Job: give a 330 g four-wheeled fighting robot its grip on a laminate school bench. The robot pushes only as hard as these four pieces hold, and it steers by skidding, so they are dragged sideways all the time.

Each fits a hard plastic rim 45 mm across and 11 mm wide. Round the middle of the rim, 5.5 mm from either side, runs a bead 0.6 mm high and 3.2 mm wide. The axle's centre is to be 26.5 mm above the bench. The gearbox is about 2 mm from the inner side at its nearest, so nothing may bulge that way.

It must go on by hand at assembly, without glue, and neither creep round nor walk off. Indoor dust. We need 40,000 a year.

Grip asks for a soft surface and staying on asks for stretch; a TPE does both and can be injection moulded in quantity.

The bore is 44.1 mm for a 45 mm rim, so the tyre sits about 2% stretched and clamps itself. A groove inside, 0.6 mm deep, drops over the bead and stops it walking off in a skid turn. The same softness lets the moulding be stripped off the core over the ridge that forms this groove.

The outside is 53 mm as moulded, for the 26.5 mm axle height; the stretch adds up to about 0.4 mm to that. The band is 3.85 mm thick under the tread. Forty-eight cross ribs, 1.9 mm wide and 0.6 mm high, leave gaps of about 1.6 mm for dust. The side faces are flat and 11 mm apart, flush with the rim, and carry only a shallow ring groove, so nothing stands out toward the gearbox.

CAD program (build123d, mm):

```python
"""Tyre. Moulded a little smaller than the rim, over which it is stretched."""

from math import degrees
from build123d import *

TYRE_R, TYRE_W, TYRE_SHOULDER, TYRE_STRETCH = 26.5, 11, 1, 0.45
TREAD_RIBS, TREAD_W, TREAD_H = 48, 1.9, 0.6
SIDEWALL_R, SIDEWALL_GROOVE = 24.4, 0.3
RIM_R = 22.5
BEAD_W, BEAD_H = 3.2, 0.6  # keeps the tyre on the rim
SPOKE_Z = 5.5

bore, crown = RIM_R - TYRE_STRETCH, TYRE_R - TREAD_H
with BuildPart() as part:
    with BuildSketch(Plane.XZ) as band:
        Polygon((bore, 0), (crown, 0), (crown, TYRE_W), (bore, TYRE_W), (bore, SPOKE_Z + BEAD_W / 2 + 0.2), (bore + BEAD_H, SPOKE_Z + BEAD_W / 4),
                (bore + BEAD_H, SPOKE_Z - BEAD_W / 4), (bore, SPOKE_Z - BEAD_W / 2 - 0.2), align=None)
        fillet(band.vertices().group_by(Axis.X)[-1], TYRE_SHOULDER)
        with Locations((SIDEWALL_R, 0), (SIDEWALL_R, TYRE_W)):
            RegularPolygon(SIDEWALL_GROOVE, 4, mode=Mode.SUBTRACT)
    revolve(axis=Axis.Z)
    with BuildSketch(Plane.XZ):
        Polygon((crown - 0.3, TYRE_SHOULDER + 0.1), (TYRE_R, TYRE_SHOULDER + TREAD_H), (TYRE_R, TYRE_W - TYRE_SHOULDER - TREAD_H),
                (crown - 0.3, TYRE_W - TYRE_SHOULDER - 0.1), align=None)
    rib_angle = degrees(TREAD_W / TYRE_R)
    rib = revolve(axis=Axis.Z, revolution_arc=rib_angle, mode=Mode.PRIVATE)
    with PolarLocations(0, TREAD_RIBS, start_angle=-rib_angle / 2):
        add(rib)

result = part.part
```
